- Job: closes the underside of a small servo motor, carries its circuit board and lets the lead out.
- Datum: the case's lower face, 40.5 x 20 mm with 1.2 mm corner radii; x along the length.
- The case has a recess 0.8 mm deep, an octagon of 38.2 x 17.8 mm with corners cut by 5.4 mm.
- A rubber ring of 0.6 mm cord, stretched round that octagon, seals the joint.
- Four M2 screws with heads 3.5 x 1.3 mm come from below on 36 x 15.4 mm, each pulling 150 N. Nothing may stand below the base.
- The board's underside lies 1.9 mm below the datum. The board is 15.6 mm wide. The motor's two terminals, soldered into it at x = -10 mm, hold that end; at x = 10 mm a foam pad presses it down from above.
- A lead of three 1.25 mm wires leaves at the +x end, through a rubber grommet of 5.7 x 2.7 mm that grips and seals the wires. It must pass a 41 mm tray opening with the servo tilted.
- Depth below the datum: at most 6 mm.
- Splash and dust. 10,000 a year.

The cover has to seal, hold a board and take four screws in under 6 mm of depth, so it is one moulding in PA6-GF30, 4.8 mm deep with a 1.2 mm floor. Its sides have 2° of draft.

A lip 0.6 mm high enters the case's recess with 0.1 mm of play. The ring lies round the lip's foot in a groove 0.45 mm deep, which squeezes the 0.6 mm cord by a quarter. The screws stand outside it and need no seals of their own.

Pockets 1.6 mm deep at the corners sink the 1.3 mm heads. Each head bears on 5.8 mm², so 150 N gives 26 MPa.

Two ledges reach in to 7.1 mm from the middle and catch the board's edges. The lead's hole is a closed oblong of 5.3 x 2.3 mm, centred 2.45 mm above the base so that the lead enters the tray first. It needs a side core in the mould, but leaves the rim and its seal unbroken. The grommet is 0.4 mm larger than the hole each way, so it is squeezed there and seals.

The part in build123d (millimetres):

```python
"""Bottom cover. z = 0 is its base; the datum, the case's lower face, lies at z = 4.8."""

import math
from build123d import *

LENGTH, WIDTH, CORNER = 40.5, 20, 1.2
BOTTOM_H = 4.8
CASE_H = 18.2
SEAM_Z = BOTTOM_H + CASE_H
DRAFT = 0.5
ROOM_L, ROOM_W, ROOM_CUT, ROOM_R = 38.2, 17.8, 5.4, 2.5  # the octagon inside the case rings; the long screws pass outside it
BREAK = 0.2  # chamfer of small edges
WALL = 1.1
M2_CLEAR = 2.2
CASE_SCREW_PITCH = (36, 15.4)
CASE_SCREW_AT = [(i * CASE_SCREW_PITCH[0] / 2, j * CASE_SCREW_PITCH[1] / 2) for i in (-1, 1) for j in (-1, 1)]
CASE_HEAD_D = 3.5
RING_GROOVE_W = 0.75
RING_GROOVE_H = 0.45
FLOOR_T, FOOT_CHAMFER, TRAY_DRAFT = 1.2, 0.8, 2
HEAD_POCKET, HEAD_POCKET_H = 4.3, 1.6
LIP_H, LIP_PLAY, TRAY_INSET = 0.6, 0.1, 0.8
LEDGE_X, LEDGE_L, LEDGE_Y = 11, 1.2, 7.1
MOTOR_L = 19
FILM_T = 0.3
BOARD_T = 0.8
BOARD_TOP = SEAM_Z - MOTOR_L - FILM_T
BOARD_Z = BOARD_TOP - BOARD_T
WIRE_Z = 2.45
EXIT_W, EXIT_H, EXIT_WALL = 5.3, 2.3, 2  # low in the bottom cover, so that the servo tilts into a tray of 41
ON_BASE = (Align.CENTER, Align.CENTER, Align.MIN)


def level(z):
    return Plane.XY.offset(z)


def room_outline(z, grow=0):
    """The octagon that a case ring is stretched round, grown all round."""
    with BuildSketch(level(z)) as outline:
        Rectangle(ROOM_L + 2 * grow, ROOM_W + 2 * grow)
        chamfer(outline.vertices(), ROOM_CUT + grow * (2 - math.sqrt(2)))
        fillet(outline.vertices(), ROOM_R + grow)
    return outline.sketch


def band(z, inner, outer):
    """The strip between two such octagons."""
    return room_outline(z, outer) - room_outline(z, inner)


def corner_blocks(z, x, y, radius):
    """Four blocks that fill the corners beyond x and y."""
    with BuildSketch(level(z)) as blocks:
        with GridLocations(2 * x + WIDTH / 2, 2 * y + WIDTH / 2, 2, 2):
            RectangleRounded(WIDTH / 2, WIDTH / 2, radius)
    return blocks.sketch


def lead_exit(x, z, grow=0):
    """The oblong of the lead's hole, across x."""
    with BuildSketch(Plane.YZ.offset(x)) as oblong:
        with Locations((0, z)):
            SlotOverall(EXIT_W + grow, EXIT_H + grow)
    return oblong.sketch


def tray_room():
    """The bottom cover's hollow, with two ledges for the board."""
    with BuildPart() as room:
        extrude(room_outline(BOTTOM_H, -TRAY_INSET), amount=FLOOR_T - BOTTOM_H, taper=TRAY_DRAFT)
        with Locations((LEDGE_X, LEDGE_Y + WIDTH / 8), (LEDGE_X, -LEDGE_Y - WIDTH / 8)):
            Box(LEDGE_L, WIDTH / 4, BOARD_Z, align=ON_BASE, mode=Mode.SUBTRACT)
    return room.part


with BuildPart() as cover:
    with BuildSketch(level(BOTTOM_H)):
        RectangleRounded(LENGTH, WIDTH, CORNER)
    extrude(amount=-BOTTOM_H, taper=TRAY_DRAFT)
    chamfer(cover.edges().group_by(Axis.Z)[0], FOOT_CHAMFER)
    extrude(corner_blocks(0, LENGTH / 2 - HEAD_POCKET, WIDTH / 2 - HEAD_POCKET, CASE_HEAD_D / 2), amount=HEAD_POCKET_H, mode=Mode.SUBTRACT)
    add(tray_room(), mode=Mode.SUBTRACT)
    # Lip that enters the case, with the ring's groove round it; both are unbroken
    extrude(band(BOTTOM_H, -TRAY_INSET, -LIP_PLAY), amount=LIP_H)
    chamfer(cover.faces().sort_by(Axis.Z)[-1].outer_wire().edges(), BREAK)
    extrude(band(BOTTOM_H, 0, RING_GROOVE_W), amount=-RING_GROOVE_H, mode=Mode.SUBTRACT)
    # Holes of the long screws and of the lead
    with Locations(*[(x, y, HEAD_POCKET_H) for x, y in CASE_SCREW_AT]):
        Cylinder(M2_CLEAR / 2, BOTTOM_H, align=ON_BASE, mode=Mode.SUBTRACT)
    extrude(lead_exit(LENGTH / 2, WIRE_Z), amount=-EXIT_WALL - WALL, taper=DRAFT, mode=Mode.SUBTRACT)

result = cover.part
```
